- Stiffens a 1.5 mm cover plate from below, where a pump motor stands on it, and holds the motor, pump and two bath pipes in line.
- Datum: pump shaft, 6 mm; (right, forward) in mm.
- Motor pillars above, M4: (±24, 0). Pump posts below, M4: (21.7, −28.8), (−21.7, 28.8).
- Upright pipes, 12 mm outside: (−51.5, −10), (−51.5, 24). Hoses pull on their upper ends.
- The cover plate has 4.5 mm holes for holding this part at (−49.5, −25.5) and (−49.5, 39.5).
- Keep clear of the tank's wall at −61 and its rear corner of 40 mm radius about (−21, −6), sensor collars of 13 mm at (−5, 34) and (20, 34), 6.3 mm nuts at (−31.5, −14) and (−31.5, 39), and heater collars of 15 mm at (43, 10) and (48, −14).
- Motor: 1.4 kg at 3,300 rpm.
- Vapour and splashes of water, glycol or silicone oil, to 150 °C.
- 2,000 a year.

A motor of 1.4 kg on 1.5 mm sheet would rock and take the pump's shaft with it. This part puts 4 mm of stainless steel under it. Stiffness grows with the cube of thickness, so it is (4 / 1.5)³ = 19 times as stiff as the sheet.

- **Shared plate:** the screws of motor pillars and pump posts pass through it, and both pipes are welded into 12.2 mm holes. A pull on a hose therefore goes into the thick plate.
- **Outline:** a field of 84 × 69 mm spans pillars and posts. A rounded strip on the left carries the pipes. It is shifted 2 mm towards the shaft, which keeps it 0.75 mm inside the line of the tank's straight wall. At the round rear corner, the strip and the lug of the rear screw stay 0.47 mm inside the corner's arc.
- **Clearances:** two 16 mm notches pass the sensor collars with 1.5 mm all round, and an 8.5 mm hole passes the rear nut.
- **Own fixing:** two M4 threads are cut in the plate. At 4 mm they have nearly six pitches, so no nuts are needed over the bath.

CAD program (build123d, mm):

```python
"""Pipe plate. The pump shaft stands at x = -5, y = -50; the top face lies at z = 0."""

from math import acos, atan2, degrees, hypot
from build123d import *

M4_CLEAR = 4.5
HEAD_X = 13.5
CHASSIS_SCREWS = [(HEAD_X + x, y) for x in (-50, 50) for y in (-64, -11)]
PIPE_D = 12
PIPE_X = -56.5
FLOW_Y = -60
RETURN_Y = -26
PIPE_PLATE_T = 4
PIPE_SCREWS = [(PIPE_X + 2, FLOW_Y - 15.5), (PIPE_X + 2, RETURN_Y + 15.5)]
PUMP_X = -5
PUMP_Y = -50
PUMP_Z = 207
CHAMBER_R = 29
POST_R = 36
OUTLET_OFF, OUTLET_REACH = CHAMBER_R - PIPE_D / 2, hypot(PIPE_X - PUMP_X, FLOW_Y - PUMP_Y)
PUMP_TURN = degrees(atan2(FLOW_Y - PUMP_Y, PIPE_X - PUMP_X) - acos(OUTLET_OFF / OUTLET_REACH)) + 270
MOTOR_HOLES = 48
PILLARS = [(PUMP_X + s * MOTOR_HOLES / 2, PUMP_Y) for s in (-1, 1)]
PROBES = [(-10, -16), (40, -16)]
FLOAT = (15, -16)


def pins(plane, points, d, depth=None):
    """Cylinders on a plane, to cut holes with: to a depth, or right through."""
    with BuildPart() as cutters:
        with BuildSketch(plane), Locations(*points):
            Circle(d / 2)
        extrude(amount=depth or 600, both=not depth)
    return cutters.part


PUMP = Location((PUMP_X, PUMP_Y, PUMP_Z), (0, 0, PUMP_TURN))
LUGS = [(0, -POST_R), (0, POST_R)]
POSTS = [tuple((PUMP * Pos(*p)).position)[:2] for p in LUGS]
PIPES = [(PIPE_X, FLOW_Y), (PIPE_X, RETURN_Y)]


def pipe_plate_blank():
    with BuildPart() as plate:
        with BuildSketch():
            with Locations((PIPE_SCREWS[0][0], (FLOW_Y + RETURN_Y) / 2)):
                SlotCenterToCenter(RETURN_Y - FLOW_Y, 21.5, rotation=90)
                SlotCenterToCenter(PIPE_SCREWS[1][1] - PIPE_SCREWS[0][1], 10, rotation=90)
            with Locations((PUMP_X - 10, PUMP_Y)):
                RectangleRounded(84, 69, 10)
        extrude(amount=-PIPE_PLATE_T)
        for points, d in (([PROBES[0], FLOAT], 16), ([CHASSIS_SCREWS[0], (PUMP_X, PUMP_Y)], 8.5), (PIPES, PIPE_D + 0.2), (PILLARS + POSTS, M4_CLEAR)):
            add(pins(Plane.XY, points, d), mode=Mode.SUBTRACT)
    return plate.part


with BuildPart() as plate:
    add(pipe_plate_blank())
    add(pins(Plane.XY, PIPE_SCREWS, 4), mode=Mode.SUBTRACT)

result = plate.part
```
